Inside the protective cap of a pH meter, something has to guide the electrode home and keep the damp air round its glass; 30,000 meters are made a year. Heights are from the cap's floor: a round well, 14.4 mm outside with a 14.8 mm barb and a 13.6 mm top edge, stands 8 mm high to hold the part; the electrode stops 4 mm up, has sample slots that end at 13.5 mm and is 11.2 mm thick at 15 mm. Its 10.2 mm end may arrive 3 mm off centre, the cap is 18 mm clear inside at the floor and 19.1 mm at 21 mm, and capping must not press air into the electrode's porous junction. Potassium chloride solution wets everything.

A soft part can grip the well, guide the tip and seal it at once. I choose silicone, which salt solution does not attack, compression moulded in one piece.

The lower bore is 13.6 mm, so it stretches 0.4 mm a side over the well and more over the barb. A short flare at the bottom helps it on. The wall there is 1.3 mm.

The sealing lip must sit above the slots, or moisture would escape through them. I put it at 15 mm with a 10.7 mm bore, which presses about 0.27 mm a side on the electrode. Above it a funnel opens to 17.2 mm at 21 mm height. That catches a 10.2 mm end up to 3.5 mm off centre, and its 18.4 mm rim still clears the cap.

A closed lip would act as a pump. A notch 0.5 mm deep through it lets the air out and costs little moisture.

CAD program (build123d, mm):

```python
"""Cap sleeve."""

from build123d import *

WELL_D = 12.4
WELL_WALL = 1
SLEEVE_H, SLEEVE_WALL, SLEEVE_LEAD, WELL_GRIP = 21, 1.3, 0.7, 0.4
LIP_D, LIP_Z, LIP_H, VENT_D, FUNNEL_D, FUNNEL_RIM = 10.7, 15, 0.8, 1, 17.2, 0.6

bore, lip, mouth = WELL_D / 2 + WELL_WALL - WELL_GRIP, LIP_D / 2, FUNNEL_D / 2
outer = bore + SLEEVE_WALL
with BuildPart() as sleeve:
    # a lead-in for the well below, a funnel for the electrode above the lip
    with BuildSketch(Plane.XZ) as profile:
        Polygon((bore, 3 * SLEEVE_LEAD), (bore + SLEEVE_LEAD, 0), (outer, 0), (outer, (LIP_Z + SLEEVE_H) / 2), (mouth + FUNNEL_RIM, SLEEVE_H),
                (mouth, SLEEVE_H), (lip, LIP_Z + LIP_H / 2), (lip, LIP_Z - LIP_H / 2), (bore, LIP_Z - 1.5 * LIP_H), align=None)
        fillet(profile.vertices().group_by(Axis.X)[0], 0.5)
    revolve(axis=Axis.Z)
    # vent notch, so that capping pumps no air through the junction
    with Locations((0, lip, LIP_Z)):
        Cylinder(VENT_D / 2, SLEEVE_H, mode=Mode.SUBTRACT)

result = sleeve.part
```
